Design the piece that locks a drone's folding arm open, worked by one gloved hand. Each drone has four; that makes 12,000 a year.

Measure x along the arm from its pivot. The joint's two halves lie side by side and together form a right-hand thread, 44 mm outside, 4 mm pitch and 1.1 mm deep, from x = 9.5 to 28. Then comes a cone, from 41.6 mm at x = 36 to 40 mm at x = 43.2, and a 40 mm ring to x = 60.5. A flange stands at x = 7. Beyond the ring the arm is a plain 35 mm tube, with over 200 mm free.

The piece must squeeze both halves together on the cone, and go on doing so as the plastic wears and creeps. To fold the arm, it is backed off and slid on to the tube. Full thrust bends the joint with 56 N m. Sand and spray get everywhere.

Only the cone may stop this sleeve, or it would feel tight while the joint is loose. It sits from x = 10.5 to 61, 3.5 mm short of the flange, and its mouth is plain for the first 3 mm, so it can run 3 mm further. On a cone of 1 in 4.5 that is 0.67 mm of diameter for wear and creep.

It is moulded in PA6-GF30 along its axis. The bore narrows outward, so a plain core draws out of the mouth. The thread, 44.3 mm at its root, is then cut on a lathe. It lets go after about three and a half turns, and the sleeve slides the rest of the way.

The thread runs out into a relief with a sloped end, which avoids a sharp notch where the wall is thinnest, about 1.9 mm under the grip grooves.

Outside it is 50 mm across and tapers to 44 mm. Six fields of six shallow grooves give a wet glove hold.

The part in build123d (millimetres):

```python
"""Lock sleeve."""

import math
from build123d import *

FLANGE_TO = 7
THREAD_D = 44
THREAD_PITCH = 4
THREAD_DEPTH = 1.2  # from the crests down to the plain neck before the cone; the joint's grooves are 1.1 deep
THREAD_FROM = 9.5
THREAD_FLANK = 30
NUT_BORE, NUT_D, NUT_ROOT, NUT_RELIEF = 42.2, 44.3, 1.5, (26, 32)  # the sleeve's thread, chased after moulding
NUT_RELIEF_D, RELIEF_RAMP = NUT_D + 0.1, 2  # the sleeve's relief runs out on a slope, so that it is no notch
SPIGOT_D, RING_D, CONE_FROM, CONE_RUN = THREAD_D - 2 * THREAD_DEPTH, 40, 36, 4.5  # the sleeve's cone: its length for each mm of diameter
CONE_TO, CONE_PLAY, SLEEVE_PLAY = CONE_FROM + CONE_RUN * (SPIGOT_D - RING_D), 0.04, 0.5
TAKE_UP = 3
SLEEVE_FROM, SLEEVE_TO, SLEEVE_D, SLEEVE_END_D = FLANGE_TO + 0.5 + TAKE_UP, 61, 50, 44
SLEEVE_BAND, SLEEVE_SHOULDER, SLEEVE_BLEND = 14, (47, 54), 8
GRIP_FIELDS, GRIP_GROOVES, GRIP_PITCH, GRIP_GROOVE = 6, 6, 8, (1.7, 0.7)  # fields of grooves between plain lands; degrees; width, depth
FLANK_PLAY = 0.08


def ruled(*faces):
    return Solid.make_loft([f.outer_wire() for f in faces], ruled=True)


def helical(base, tip, land, flank, pitch, start, turns, radius=0):
    """A right-handed ridge or groove about Z, turn by turn: from the radius base to its land at the radius tip, rising from start on +X."""
    foot = base + math.copysign(0.2, base - tip)
    half = land / 2 + math.tan(math.radians(flank)) * abs(foot - tip)
    section = Face(Wire.make_polygon([(foot, 0, -half), (tip, 0, -land / 2), (tip, 0, land / 2), (foot, 0, half)]))
    if radius:
        section = section.fillet_2d(radius, [v for v in section.vertices() if abs(v.X - tip) < 0.01])
    turn = Solid.sweep(section, Edge.make_helix(pitch, pitch, base), is_frenet=True)
    return [Pos(0, 0, start + k * pitch) * turn for k in range(turns)]


def revolved(points, axis=Axis.Z):
    """A profile of (radius, height) turned about Z, or of (length, radius) about X."""
    with BuildPart() as part:
        with BuildSketch(Plane.XZ if axis == Axis.Z else Plane.XY):
            Polygon(*points, align=None)
        revolve(axis=axis)
    return part.part


def thread_relief(bore, d, span, ramp=0):
    """The groove of diameter d that an inside thread about Z runs out into; its far side slopes over ramp."""
    r = d / 2
    return revolved([(bore / 2 - 2, span[0]), (r, span[0]), (r, span[1]), (bore / 2 - 0.1, span[1] + ramp), (bore / 2 - 2, span[1] + ramp)])


ALONG_ARM = Rot(0, 90, 0) * Rot(0, 0, 180)  # turns Z along the arm, and X up


def sleeve_bore():
    """A plain mouth as long as the take-up, the thread's bore, the cone that closes on both hinge halves, and a nose that clears the ring."""
    wide, narrow = ((x - CONE_RUN * (SLEEVE_PLAY - CONE_PLAY), (d + SLEEVE_PLAY) / 2) for x, d in ((CONE_FROM, SPIGOT_D), (CONE_TO, RING_D)))
    mouth, first = NUT_D / 2 + 0.1, SLEEVE_FROM + TAKE_UP
    return revolved([(SLEEVE_FROM, 0), (SLEEVE_FROM, mouth + 0.8), (SLEEVE_FROM + 0.7, mouth + 0.1), (first, mouth), (first + 1, NUT_BORE / 2),
                     (wide[0] - 2, NUT_BORE / 2), wide, narrow, (SLEEVE_TO, narrow[1] - 0.18), (SLEEVE_TO, 0)], Axis.X)


NUT_FROM = THREAD_FROM + THREAD_PITCH / 2 + FLANK_PLAY  # its groove lies between the spigot's, with the loaded flanks together
chased = True

r, end, (width, depth) = SLEEVE_D / 2, SLEEVE_END_D / 2, GRIP_GROOVE
with BuildPart() as part:
    with BuildSketch() as profile:
        Polygon((SLEEVE_FROM, 0), (SLEEVE_TO, 0), (SLEEVE_TO, end), (SLEEVE_SHOULDER[1], end + 0.15), (SLEEVE_SHOULDER[0], r - 0.6),
                (SLEEVE_FROM, r), align=None)
        fillet(profile.vertices().filter_by_position(Axis.X, *SLEEVE_SHOULDER), SLEEVE_BLEND)
        fillet(profile.vertices().sort_by_distance((SLEEVE_TO, end))[0], 0.6)
    revolve(axis=Axis.X)
    groove = ruled(*(Plane.YZ.offset(x) * Pos(r - depth + 1, 0) * Face.make_rect(*size)
                     for x, size in ((SLEEVE_BAND, (2, width - 0.4)), (SLEEVE_SHOULDER[1], (3, width + 0.4)))))
    add([Rot(360 / GRIP_FIELDS * field + GRIP_PITCH * (k - (GRIP_GROOVES - 1) / 2), 0, 0) * groove
         for field in range(GRIP_FIELDS) for k in range(GRIP_GROOVES)], mode=Mode.SUBTRACT)
    add(sleeve_bore(), mode=Mode.SUBTRACT)
    if chased:
        add(ALONG_ARM * thread_relief(NUT_BORE, NUT_RELIEF_D, NUT_RELIEF, RELIEF_RAMP), mode=Mode.SUBTRACT)
        for turn in helical(NUT_BORE / 2, NUT_D / 2, NUT_ROOT, THREAD_FLANK, THREAD_PITCH, NUT_FROM, 4):
            add(ALONG_ARM * turn, mode=Mode.SUBTRACT)

result = part.part
```
